Needed: 400 pistons a year for a double-acting gripper cylinder at up to 7 bar, stroke 12.5 mm. Heights are from the face nearest the end cap, jaws closed.
- Bore 50 mm. The cap lies 1 mm below; air enters just above the lower face.
- Upward stop: a shoulder at 38 mm, open inside 37.5 mm diameter.
- Rod: 12 mm, its end at 17.5 mm, with an M6 thread in it. Greatest pull 1,800 N. The joint needs an O-ring 12 x 1.5.
- Spring round the rod: 36 mm outside, 4 mm wire, 46 mm long when closed, its far end at 51.5 mm. It pushes up to 504 N.
- Bought rings to carry: O-ring 44.5 x 3; magnet in two halves, 49.2 x 44.1 x 4, centred at 14.1 mm for the switches; guide band 50 x 47 x 5.6.

The spring has to nest inside the piston to fit its 46 mm, so a ring pocket 37.5 mm wide goes down to 5.5 mm from the lower face. A 20 mm hub in the middle takes the rod.

6061-T6 is light, and a non-magnetic body leaves the magnet's field to the switches. Outside, grooves and rod socket are turned in one chucking, so they share an axis; the pocket is milled last.

Three outside grooves hold seal, magnet and band. The wall behind the magnet is 3.25 mm. The piston is 49.6 mm across, so the band guides it.

A 40 mm boss, 3 mm high, backs the pocket's floor and leaves a ring-shaped space for incoming air.

An M6 screw at 5 N m clamps with about 4.2 kN, above the 1,800 N pull. Its head bears on 44 mm², or 94 MPa, which the aluminium stands.

The part in CadQuery (millimetres):

```python
"""Piston."""

import cadquery as cq

EDGE = 0.5  # chamfer on outside edges
BREAK = 0.3  # chamfer on small edges
BORE = 50
PISTON_D, PISTON_H, BOSS_D, BOSS_H = BORE - 0.4, 25.5, 40, 3  # the boss backs the spring's pocket, and the air enters round it
SEAL_GROOVE, MAGNET_GROOVE, BAND_GROOVE = (44.7, 6, 4), (44, 12, 4.2), (47, 18, 5.6)  # root diameter, start, width
POCKET_D, HUB_D, POCKET_FLOOR = 37.5, 20, 5.5
SOCKET_DEPTH, SOCKET_LEAD = 8, 0.5
HUB_GROOVE = (14.4, 20.5, 2)
PISTON_HOLE, PISTON_CBORE, PISTON_CBORE_DEPTH = 6.6, 11, 7.5
ROD_BORE = 12  # of the rod's socket

r, boss = PISTON_D / 2, BOSS_D / 2
piston = (
    cq.Workplane("XZ")
    .polyline([(0, 0), (boss - BREAK, 0), (boss, BREAK), (boss, BOSS_H), (r - EDGE, BOSS_H), (r, BOSS_H + EDGE),
               (r, PISTON_H - EDGE), (r - EDGE, PISTON_H), (0, PISTON_H)])
    .close()
    .revolve(360, (0, 0, 0), (0, 1, 0))
)

# Grooves for seal, magnet and guide band, and the spring's pocket
for root, start, width in (SEAL_GROOVE, MAGNET_GROOVE, BAND_GROOVE):
    piston = piston.cut(cq.Workplane(origin=(0, 0, start)).circle(BORE / 2).circle(root / 2).extrude(width))
piston = piston.cut(
    cq.Workplane(origin=(0, 0, POCKET_FLOOR)).circle(POCKET_D / 2).circle(HUB_D / 2).extrude(PISTON_H)
)
piston = piston.faces(">Z").edges(cq.selectors.RadiusNthSelector(1)).chamfer(EDGE)

# The rod's socket with its groove, and the screw's hole from below
piston = (
    piston.faces(">Z").workplane(origin=(0, 0, PISTON_H))
    .cskHole(ROD_BORE, ROD_BORE + 2 * SOCKET_LEAD, 90, depth=SOCKET_DEPTH)
    .cut(cq.Workplane(origin=(0, 0, HUB_GROOVE[1])).circle(HUB_GROOVE[0] / 2).extrude(HUB_GROOVE[2]))
    .faces("<Z").workplane(origin=(0, 0, 0))
    .cboreHole(PISTON_HOLE, PISTON_CBORE, PISTON_CBORE_DEPTH)
)

result = piston
```
